This is the hand's half of a quick-release wrist. It turns in the forearm's half and slips out once the collar is unscrewed. The datum is the collar's front face, X toward the elbow on the wrist's axis.

- Collar: lip bore 45.4 mm, then 48.8 mm. A 0.5 mm washer on the lip ends at x = 3.0.
- Ball bearing 6804 (20 × 32 × 7 mm) from x = 6.6; the hand must slide out of it.
- Six spring balls, 2.5 mm, stand at x = 6.2 on a 20.5 mm radius, 60° apart, the first at 45° from Y toward Z, with 0.8 mm stroke and at least 12 N each, rising to 22 N when pushed right in. They must hold the wrist against 1 N m.
- Hand chassis: four pillars end at x = −0.5, tapped M2.5, at (y, z) = (±17.5, −0.5) and (0, ±12).
- Connector, 10 mm, on the axis.
- Circuit board on two M2 screws at (±8, −13.5).
- The palm covers need a round seat of about 44 mm.
- Pull: 250 N along X, 44 mm off the axis. Yearly need: 400.

Nearly every interface is round and on one axis, so the plate is turned from both sides in 7075-T6 aluminium. Screw holes and index notches follow on the mill.

A 48.4 mm flange, 3 mm thick, takes the pull. Its ring on the washer covers 221 mm², so 250 N is about 1.1 MPa on average, and several times that at the edge nearest the pull. The 45 mm neck clears the collar's lip by 0.2 mm.

The spigot is 19.97 mm, a sliding fit in the bearing, so the hand comes out by hand.

Twelve notches give a position every 30°, with all six balls seated each time. Their 45° flanks turn 12 N of spring into 12 N of hold: 6 × 12 × 20.5 mm ≈ 1.5 N m. Grease slows the wear from the balls but doesn't stop it: between notches each ball is pushed in by 0.6 mm and presses with 12 + 10 × 0.6 / 0.8 = 19.5 N. Under a 2.5 mm steel ball that peaks at about 2,050 MPa, and bare 7075-T6 starts to yield under a ball near 800 MPa. The balls will mark their track and round the notches' edges with use. At each service the wrist is therefore tried at 1 N m, and a plate that lets it slip is replaced.

The M2.5 heads sink into 5 mm counterbores with 3.8 mm of metal beneath. A thin rim of 44 mm at the front centres the covers.

CAD program (build123d, mm):

```python
"""Wrist plate."""

from collections import namedtuple
from math import cos, radians, sin, sqrt
from build123d import *

COLLAR_LIP = 2.5
NECK_D, FLANGE_D, PLATE_FACE, PLATE_BACK, WASHER_T = 45, 48.4, -0.5, 6, 0.5
PLATE_RIM, PLATE_RIM_D, PLATE_RECESS = -2.5, 44, 41.5  # centres the covers
INSERT_FACE = 6.2
WRIST_BEARING, WRIST_BEARING_X = (20, 23.8, 32, 7), 6.6  # bearing 6804
NOTCHES, NOTCH_R, PLUNGERS = 12, 20.5, range(45, 360, 60)
Plunger = namedtuple("Plunger", "d length ball stroke")
WRIST_PLUNGER = Plunger(4, 9, 2.5, 0.8)
COAX_D = 10
BOARD_HOLES = [(-8, -13.5), (8, -13.5)]
FINGER_PITCH = 17.5
SIDE_PILLARS = [(-FINGER_PITCH, -0.5), (FINGER_PITCH, -0.5)]
ROUND_PILLARS = [(0, 12), (0, -12)]
X = Vector(1, 0, 0)
CUT = Mode.SUBTRACT
PITCH = {1.6: 0.35, 2: 0.4, 2.5: 0.45, 3: 0.5, 4: 0.7, 5: 0.8, 8: 1.25}


def turn(p, angle, origin=(0, 0)):
    """The point p, turned by angle and measured from origin."""
    c, s = cos(radians(angle)), sin(radians(angle))
    return origin[0] + p[0] * c - p[1] * s, origin[1] + p[0] * s + p[1] * c


def rod(point, way, d, length, mode=Mode.ADD):
    with Locations(Plane(Vector(point), z_dir=way)):
        Cylinder(d / 2, length, align=(Align.CENTER, Align.CENTER, Align.MIN), mode=mode)


def countersink(point, way, d):
    with Locations(Plane(Vector(point), z_dir=way)):
        Cone(d / 2, 0, d / 2, align=(Align.CENTER, Align.CENTER, Align.MIN), mode=CUT)


def turned(profile, axis=Axis.Z):
    """Revolves a profile of (place along the axis, diameter)."""
    with BuildSketch(Plane.XY if axis == Axis.X else Plane.ZX) as half:
        Polygon(*[(a, d / 2) for a, d in profile], align=None)
    revolve(half.sketch, axis)


Bore = namedtuple("Bore", "at way d depth kind through pitch", defaults=("drill", True, None))


def drill(bores):
    for b in bores:
        if b.kind == "sink":
            countersink(b.at, b.way, b.d)
            continue
        rod(b.at, b.way, b.d, b.depth, CUT)
        if b.kind == "tap" and not b.through:
            rod(b.at, b.way, b.d - PITCH[b.d], b.depth + 3 * PITCH[b.d], CUT)


def notch(point, way, gap):
    """The cone in which a plunger's ball rests, its body standing gap away."""
    return Bore(point, way, round(2 * (WRIST_PLUNGER.stroke - gap + WRIST_PLUNGER.ball / 2 * (sqrt(2) - 1)), 2), 0, "sink")


BEARING_BACK = WRIST_BEARING_X + WRIST_BEARING[3]
FLANGE_FACE, SPIGOT_D, SPIGOT_SHOULDER = COLLAR_LIP + WASHER_T, WRIST_BEARING[0] - 0.03, WRIST_BEARING_X - 0.1  # the hand slips out of the bearing
PLATE_FRONT = [(PLATE_RIM, PLATE_RIM_D - 0.6), (PLATE_RIM + 0.3, PLATE_RIM_D), (0, PLATE_RIM_D), (0.5, NECK_D), (FLANGE_FACE, NECK_D), (FLANGE_FACE, FLANGE_D)]
PLATE_REAR = [(PLATE_BACK - 0.3, FLANGE_D), (PLATE_BACK, FLANGE_D - 0.6), (PLATE_BACK, 23), (SPIGOT_SHOULDER, 23), (SPIGOT_SHOULDER, SPIGOT_D),
              (BEARING_BACK - 0.5, SPIGOT_D), (BEARING_BACK, SPIGOT_D - 1)]
PILLAR_HEAD_X = PLATE_BACK - 2.7
PLATE_BORES = [*(Bore((BEARING_BACK, y, z), -X, 5, BEARING_BACK - PILLAR_HEAD_X, "flat", False) for y, z in SIDE_PILLARS + ROUND_PILLARS),
               *(Bore((PILLAR_HEAD_X, y, z), -X, 2.7, PILLAR_HEAD_X - PLATE_FACE) for y, z in SIDE_PILLARS + ROUND_PILLARS),
               *(Bore((PLATE_BACK, y, z), -X, 2, PLATE_BACK - PLATE_FACE, "tap") for y, z in BOARD_HOLES),
               *(notch((PLATE_BACK, *turn((NOTCH_R, 0), PLUNGERS[0] + k * 360 / NOTCHES)), -X, INSERT_FACE - PLATE_BACK) for k in range(NOTCHES))]

with BuildPart() as plate:
    turned(PLATE_FRONT + PLATE_REAR + [(BEARING_BACK, COAX_D), (PLATE_FACE, COAX_D), (PLATE_FACE, PLATE_RECESS), (PLATE_RIM, PLATE_RECESS)], Axis.X)
    drill(PLATE_BORES)

result = plate.part
```
